A die-cast aluminium piston, 82.4 mm across, slides 25 mm in a hard anodised bore of 83 mm. Something must carry its side load so that the two metals never touch. There is a groove for it in the piston, 6.2 mm wide with a root of 79.8 mm. The head on both sides of the groove is in one piece.

The side load reaches 1.6 kN, from either side. The bore is greased once, at assembly, and must last 365,000 double strokes. Temperatures run from -20 to 80 °C. Sealing is done elsewhere. Quantity: 10,000 a year.

Acetal slides well on anodised aluminium with a single greasing, and it can be moulded at this quantity.

The ring fills the groove to its root and is 82.8 mm outside, so it is 1.5 mm thick. It has 0.2 mm of play across the bore. Pushed fully to one side, the piston moves 0.1 mm and still keeps 0.2 mm from the wall. At 6 mm wide, the ring carries 1,600 / (82.8 x 6) = 3.2 MPa, which is light for acetal.

A slit of 3.3 mm lets it spring open over the solid head. It also takes up heat: warmed by 60 K, the ring grows about 1.7 mm in length, and without a gap it would bind in the bore.

CAD program (CadQuery, mm):

```python
"""Piston band."""

import cadquery as cq

BORE_D = 83
HEAD_AT = 37
BAND_GROOVE = (HEAD_AT + 2, 6.2, BORE_D - 3.2)
PLASTIC_PLAY = 0.2  # across a moulded piece that runs or slips in


def make_ring(bore, outside, length):
    return cq.Workplane("XY").circle(outside / 2).circle(bore / 2).extrude(length)


seat = BAND_GROOVE
bore = BORE_D

_, width, root = seat
ring = make_ring(root, bore - PLASTIC_PLAY, width - PLASTIC_PLAY).cut(
    cq.Workplane("XY").box(bore, max(1.5, bore / 25), 2 * width, centered=(False, True, True))
)

result = ring
```
